Two arms, one at each end, trail a scraper bar behind a brush roller. Take the pivot as datum, x forward, z up. There a plain bush, 10 mm outside, runs on a fixed sleeve.

The bar's end has M4 threads at (-116, 4.5) and (-116, 12.5). Its rubber blade slides in a slot that is open at the end, with the blade's head at x = -119 to -113, z = -3.6 to 0.4. The arm should keep it in.

From the position given, the bar swings down 13 degrees. A fixed bearing flange, 50 mm across, stands in the arm's plane at (-41, 2). Screw heads stand there too: 7.6 mm ones at (-87.5, 41.2) and (16, 17.5), and one of 10.5 mm at (16, 8). Only about 3 mm of thickness is free. If the blade catches a panel's frame, each arm is pulled with up to 140 N. Wet and gritty; 2,000 a year.

The straight way from pivot to bar is blocked by the bearing flange, so the arm arches over it. The underside of the arch is 39 mm above the pivot. With the bar fully down, about 2.8 mm still separates it from the flange. The rear leg passes 5 mm below the screw head above it, and the front edge, 8 mm ahead of the pivot, stays 2.7 mm from the largest head.

An arch bends when it is pulled. The band is 12 mm deep at the top, with its middle 45 mm above the pivot: 140 x 45 / (1.9 x 12² / 6) = 138 MPa. Stainless 304 yields above 200, so 1.9 mm sheet is enough, fits the narrow gap and needs no paint.

It is cut by laser. The hole for the bush is cut at 9.7 mm and then reamed to 10 H7: the plastic bush is pressed in, and a laser, true to only about 0.1 mm, could leave it loose or squeeze it onto its sleeve. The rear end has two 4.5 mm holes and reaches down over the blade's slot, so the arm is also the blade's end stop. Being flat, one shape serves left and right.

CAD program (OpenSCAD, mm):

```openscad
// Scraper arm, drawn flat: x runs forward, and y is the brief's z. The pivot lies at (280, 45), not at the origin.

$fn = 96;

THIN = 1.9;
CLEAR = 4.5;  // M4
BLADE_X = 164;
ARM_PIVOT = [280, 45];
ARM_SCREWS_Z = [49.5, 57.5];
ARM_BORE = 10;
// Each corner is [x, y, radius]
ARM_OUTLINE = [
    [288, 37, 7], [288, 72, 10], [268, 96, 14], [218, 96, 14],
    [178, 62, 8], [159, 62, 3], [159, 39, 3], [171, 39, 5],
    [224, 84, 10], [262, 84, 8], [272, 70, 8], [272, 37, 7]
];  // it arches over the roller's bearing

function spot(p) = [p[0], p[1]];
function unit(v) = v / norm(v);

// The arc that rounds corner p by r, between the directions in (a) and out (b)
function bend(p, r, a, b) =
    let (
        turn = atan2(cross(a, b), a * b),
        centre = p + unit(b - a) * r / cos(turn / 2),
        start = atan2(a[1], a[0]) - 90 * sign(turn),
        steps = ceil($fn * abs(turn) / 360)
    )
    [for (i = [0 : steps])
        let (angle = start + turn * i / steps)
        centre + r * [cos(angle), sin(angle)]];

// The closed outline through the corners, rounded by their radii
module outline(points) {
    n = len(points);
    polygon([
        for (k = [0 : n - 1])
            let (
                p = spot(points[k]),
                a = unit(p - spot(points[(k + n - 1) % n])),
                b = unit(spot(points[(k + 1) % n]) - p)
            )
            each bend(p, points[k][2], a, b)
    ]);
}

module arm() {
    linear_extrude(height = THIN)
        difference() {
            outline(ARM_OUTLINE);
            translate(ARM_PIVOT)
                circle(d = ARM_BORE);
            for (z = ARM_SCREWS_Z)
                translate([BLADE_X, z])
                    circle(d = CLEAR);
        }
}

arm();
```
